If the user of an air slide backs its rear adjuster right off, this pad in the moving end plate must soften the stop against the body. It presses into a flat-floored hole in the plate's rear face, 7 mm wide and 3 mm deep with a 0.3 mm chamfer at the mouth, a 7.5 mm groove over the last 1.1 mm and a 2.5 mm hole from its floor to the plate's front, through which a pin drives the worn pad out, and has to touch the body when the two faces are 2 mm apart. On the body it lands between two bore mouths, 13.6 mm wide at the face, whose centres lie 10 mm to each side and 2.5 mm below the pad's; the air holds it with 119 N, a blow reaches 500 N, customers replace it by hand, and 2,000 are made a year.

Polyurethane (TPU) takes repeated blows and can be moulded in a plain two-part tool, parted under the head. The bead on the stem strips out of its cavity, so no slide is needed.

The bore mouths limit the head. Their edges come within 3.5 mm of the pad's centre. An 8 mm head with a 0.6 mm edge radius has a 6.8 mm flat, which lands wholly on metal. That is 36 mm², or 3.3 MPa under 119 N and 14 MPa in the blow. The head is 2 mm thick, as the gap asks.

The stem does more than hold. It is 7.1 mm, a light press in the 7 mm hole, it stands on the floor and it fills the chamfer at the mouth, so almost the whole head is backed and cannot sink in. Its foot swells to 7.5 mm and catches in the groove. Air leaves through the pin's hole as it goes in, so the small flat along the stem, which a blind hole would need, does no harm here but isn't needed.

The model, in OpenSCAD:

```openscad
// Plate bumper. z = 0 is the end plate's rear face; the head points up, towards the body, and the stem down into the plate.

$fn = 96;
eps = 0.01;

LEAD = 0.3;  // chamfer at the hole's mouth, which the stem fills
PLATE_BUMPER_D = 8;
PLATE_BUMPER_HOLE = 7;
BUMPER_T = 2;
BUMPER_R = 0.6;
BUMPER_STEM_L = 3;
BUMPER_GRIP = 0.1;
// the stem's foot catches in a groove at the hole's floor
BEAD = 0.25;
BEAD_W = 1.1;
BUMPER_VENT = 0.15;  // a flat on the stem, to let air out of a blind hole; here the pin's hole does that

d = PLATE_BUMPER_D;
hole_d = PLATE_BUMPER_HOLE;

stem = hole_d + BUMPER_GRIP;
bead = hole_d + 2 * BEAD;
shoulder = BEAD_W - BUMPER_STEM_L;

// Points of a quarter circle about (u, v), from +x to +y.
function quarter(u, v, r, n = $fn / 4) =
    [for (i = [0:n]) [u + r * cos(90 * i / n), v + r * sin(90 * i / n)]];

difference() {
    rotate_extrude()
        polygon(concat(
            [
                [0, -BUMPER_STEM_L],
                [hole_d / 2, -BUMPER_STEM_L],
                [bead / 2, shoulder - BEAD_W / 2],
                [bead / 2, shoulder],
                [stem / 2, shoulder],
                [stem / 2, BUMPER_GRIP / 2 - LEAD],
                [hole_d / 2 + LEAD, 0],
                [d / 2, 0]
            ],
            quarter(d / 2 - BUMPER_R, BUMPER_T - BUMPER_R, BUMPER_R),
            [[0, BUMPER_T]]
        ));

    translate([-d / 2, hole_d / 2 - BUMPER_VENT, -BUMPER_STEM_L - eps])
        cube([d, d, BUMPER_STEM_L + eps]);
}
```
